A small solar panel lies loose in a plastic tray under a press-on frame. It must not rattle, and its brittle cells must not be clamped hard.

The panel measures 32.6 x 26.2 mm and weighs about 3 g. The frame holds it down along its edges. Behind it, the tray's floor is 1.4 mm from the panel's back, give or take moulding scatter. On each side of the middle, the floor has a flat land of about 15 x 7 mm, with openings round it.

Design the piece that fills this gap, one for each land. It has to stay in place while the panel is laid in, and keep pressing at up to 60 °C. Each toy takes two, which makes 600,000 a year.

Something soft has to push the panel up against its frame. A rigid rib would either leave a gap or load the cells, depending on how the mouldings come out.

I use foam 2 mm thick. In the 1.4 mm gap it is squeezed by 0.6 mm, or 30%, so it still presses if the gap grows by a few tenths. The piece is 8 x 6 mm, which fits the land and leaves the openings free. Its corners are rounded to 0.5 mm.

The foam comes as strip with an adhesive face and is cut on a steel-rule die. The adhesive holds the pad on the floor while the panel goes in. How much thickness the foam loses after a summer at 60 °C is still to be tested.

The model, in FreeCAD:

```python
"""Pad."""

import FreeCAD as App
import Part
from FreeCAD import Vector

PAD_L = 8
PAD_W = 6
PAD_T = 2
CORNER_R = 0.5

pad = Part.makeBox(PAD_L, PAD_W, PAD_T, Vector(-PAD_L / 2, -PAD_W / 2, 0))
upright = [
    e for e in pad.Edges
    if abs(e.BoundBox.ZLength - PAD_T) < 0.01
]
pad = pad.makeFillet(CORNER_R, upright)

result = pad
Part.show(result)
```
